A magnetometer strip, 19 mm wide and 1.6 mm thick, stands upright in an instrument. Its lower end needs a guard against hands and leads.

The guard stands in a round seat, 25.1 mm across and 3 mm deep; the seat's floor is z = 0. Its upper end enters a socket, 25.2 mm across and 2 mm deep, whose bottom is at z = 31.6. The parts above must not rest on it.

The strip is lowered in from above with its plug already fitted. The plug is 12 mm wide, spans z = 22.3 to 26.8, and reaches 8.8 mm from the axis toward +y, where its leads go out.

It sees only handling loads, in dry gas from -15 to 50 °C. Nothing near the strip may conduct or be magnetic. The seat is PVC. We need 40 a year.

PVC tube answers the ban on metal and bonds with epoxy into a seat of its own kind, so both grow alike. It is turned to 25 mm outside and 20 mm inside. The strip's corners measure 19.1 mm across, so it passes.

At 31 mm long the guard enters the upper socket by 1.4 mm and stops 0.6 mm short of its bottom. The parts above therefore never bear on it.

At the plug's edges, 6 mm off the middle, the bore leaves only 8 mm, and the plug needs 8.8. A notch 14 mm wide is milled through the +y wall, 11 mm down from the top. It is open upward because the plug comes down with the strip. Its lower corners have a 3.5 mm radius. Both outer ends have a 0.6 mm chamfer to find seat and socket.

CAD program (build123d, mm):

```python
"""Lower cylinder."""

from build123d import *

BOARD = 1.6
POST = 14
DECK_Z = -30
LOGGER_Z = DECK_Z - POST - BOARD
MASS_Z = LOGGER_Z - POST
MASS_WELL = 3
COLUMN_D = 25
COLUMN_BORE = 20
NOTCH_WIDTH, NOTCH_DEPTH, NOTCH_FILLET = 14, 11, 3.5
HOUSING_FLANGE = 3
HOUSING_WELL = 2
COLUMN_END_PLAY = 0.6
COLUMN_LENGTH = (DECK_Z - HOUSING_FLANGE + HOUSING_WELL) - (MASS_Z - MASS_WELL) - COLUMN_END_PLAY
EDGE = 0.3  # broken edges and lead-ins
ON_BASE = (Align.CENTER, Align.CENTER, Align.MIN)

with BuildPart() as cylinder:
    Cylinder(COLUMN_D / 2, COLUMN_LENGTH, align=ON_BASE)
    chamfer(cylinder.edges().filter_by(GeomType.CIRCLE), 2 * EDGE)
    Hole(COLUMN_BORE / 2)
    with BuildSketch(Plane.XZ):  # the sensor's plug passes here
        with Locations((0, COLUMN_LENGTH)):
            RectangleRounded(NOTCH_WIDTH, 2 * NOTCH_DEPTH, NOTCH_FILLET)
    extrude(amount=-COLUMN_D, mode=Mode.SUBTRACT)

result = cylinder.part
```
